Inside the hollow arm of a medical C-arm, this part carries the gearmotor that turns the C, and ends the C's rotation. Datum: the C's turning axis, y sideways, z up; depth from the arm's boss faces.

- Bosses, 32 mm, M10: (±95, 150), (±95, 330).
- Gearmotor: axis (0, 170), pilot 80 mm, four M10 on a 96 mm square, output face 12 mm behind the bosses. Its 22 mm socket dips 8 mm forward at z 371 to 393, with the plug upward.
- The gear's face runs 4 mm in front of the bosses. Peak torque on the gear is 1,600 N m.
- A 50 mm rubber buffer, 16 mm long, stands on the gear's face, 115 mm out, and rests at the bottom. It must be stopped between 126 and 129 degrees either way.
- A cable bracket turns within 86.4 mm of the axis.
- M12 x 1 sensors: (-26, 97), (-76, 113).
- M5 cover posts: (±70, 150), (±52, 325). M6 cable clamp: (75, 400), (101, 400). M3 circuit board: y -110 and -60, z 357 and 427.
- Room: |y| below 135, z below 450.
- 100 a year.

One flat plate can do both jobs, since the buffer sweeps through the plate's own depth. I cut it by laser from 12 mm S235, then bore the pilot and drill on the mill.

The lower edges are the stops. They lie on radial lines 40 degrees either side of vertical. The buffer covers asin(25/115) = 12.6 degrees to each side of its centre, so it lands at 180 - 40 - 12.6 = 127.4 degrees. The rubber meets the edge 112 mm from the axis, so if the motor drives into it at peak torque, the edge takes 1,600/0.112 = 14.3 kN.

Between those edges an arc of 89 mm radius lets the cable bracket turn with 2.6 mm to spare.

The gearmotor's screw heads face the gear, only 4 mm away. Counterbores 7 mm deep leave them 3 mm proud, and leave 5 mm of steel under them. A slot 44 mm wide, from z = 360 to the top edge, clears the motor's socket and plug. The small threads are cut straight into the plate.

The part in CadQuery (millimetres):

```python
"""Drive plate. Carries the propeller gearmotor; its two lower edges meet the buffer.

Here x is the brief's y, y is its z, and z is the depth, from the boss faces toward the gearmotor.
"""

import math
import cadquery as cq

SIDES = (-1, 1)


def polar(radius, angle):
    return radius * math.cos(math.radians(angle)), radius * math.sin(math.radians(angle))


def square(width, height=None, at=(0, 0)):
    return [(at[0] + i * width / 2, at[1] + j * (height or width) / 2) for i in SIDES for j in SIDES]


M10_CLEAR, M10_SINK = 11, 18
SENSOR_D = 12
PROP_GEAR, PROP_PINION = (4, 68), (4, 17)  # module, teeth


def pitch_r(gear):
    module, teeth = gear
    return module * teeth / 2


PROP_DRIVE_PILOT, PROP_DRIVE_SQUARE = 80, 96
SOCKET = 22
PROP_PINION_AT = (0, pitch_r(PROP_GEAR) + pitch_r(PROP_PINION))
DRIVE_PLATE_T = 12
DRIVE_PLATE_HALF = 126
DRIVE_PLATE_TOP = 440
DRIVE_BOSSES = square(190, 180, (0, 240))
PROP_LIMIT_R = 100
PROP_LIMIT_ANGLE = 105
PROP_COUNTER_ANGLE = 124
PROP_STOP_EDGE = 40
ARM_POSTS = [(side * 70, 150) for side in SIDES] + [(side * 52, 325) for side in SIDES]
DRIVE_PLATE_R = 89
ARM_CLAMP_AT = (88, 400)
ARM_BOARD_AT = (-85, 392)
BOARD_SCREWS = square(70, 50)
CLAMPS = {14: (42, 33, 26)}  # bores of cable clamps; this plate carries one of 14


def clamp_screws(bore, at, across):
    """The two screws of a cable clamp, in the plane of its seat."""
    return [(at[0] + side * across[0] * CLAMPS[bore][2] / 2, at[1] + side * across[1] * CLAMPS[bore][2] / 2) for side in SIDES]


def board_screws(at, upright=False):
    return [(at[0] + (v if upright else u), at[1] + (u if upright else v)) for u, v in BOARD_SCREWS]


def prop_sensor_spots():
    return [polar(PROP_LIMIT_R, PROP_LIMIT_ANGLE), polar(pitch_r(PROP_GEAR), PROP_COUNTER_ANGLE)]


half, (y, z) = DRIVE_PLATE_HALF, polar(DRIVE_PLATE_R, 90 - PROP_STOP_EDGE)
plate = (
    cq.Workplane("XY")
    .moveTo(-y, z)
    .threePointArc((0, DRIVE_PLATE_R), (y, z))
    .lineTo(half, half * z / y)
    .lineTo(half, DRIVE_PLATE_TOP)
    .lineTo(SOCKET, DRIVE_PLATE_TOP)
    .lineTo(SOCKET, 360)
    .lineTo(-SOCKET, 360)
    .lineTo(-SOCKET, DRIVE_PLATE_TOP)
    .lineTo(-half, DRIVE_PLATE_TOP)
    .lineTo(-half, half * z / y)
    .close()
    .extrude(DRIVE_PLATE_T)
)
for corner_x, corner_y, radius in [(half, half * z / y, 5), (half, DRIVE_PLATE_TOP, 8), (SOCKET, DRIVE_PLATE_TOP, 5), (SOCKET, 360, 8)]:
    for side in SIDES:
        corner = cq.selectors.NearestToPointSelector((side * corner_x, corner_y, DRIVE_PLATE_T / 2))
        plate = plate.edges("|Z").edges(corner).fillet(radius)

drive_bolts = square(PROP_DRIVE_SQUARE, at=PROP_PINION_AT)
result = (
    plate
    .pushPoints([PROP_PINION_AT]).circle(PROP_DRIVE_PILOT / 2).cutBlind(DRIVE_PLATE_T)
    .pushPoints(drive_bolts).circle(M10_CLEAR / 2).cutBlind(DRIVE_PLATE_T)
    .pushPoints(drive_bolts).circle(M10_SINK / 2).cutBlind(7)
    .pushPoints(DRIVE_BOSSES).circle(M10_CLEAR / 2).cutBlind(DRIVE_PLATE_T)
    .pushPoints(prop_sensor_spots()).circle(SENSOR_D / 2).cutBlind(DRIVE_PLATE_T)
    .pushPoints(clamp_screws(14, ARM_CLAMP_AT, (1, 0))).circle(6 / 2).cutBlind(DRIVE_PLATE_T)
    .pushPoints(ARM_POSTS).circle(5 / 2).cutBlind(DRIVE_PLATE_T)
    .pushPoints(board_screws(ARM_BOARD_AT, True)).circle(3 / 2).cutBlind(DRIVE_PLATE_T)
)
```
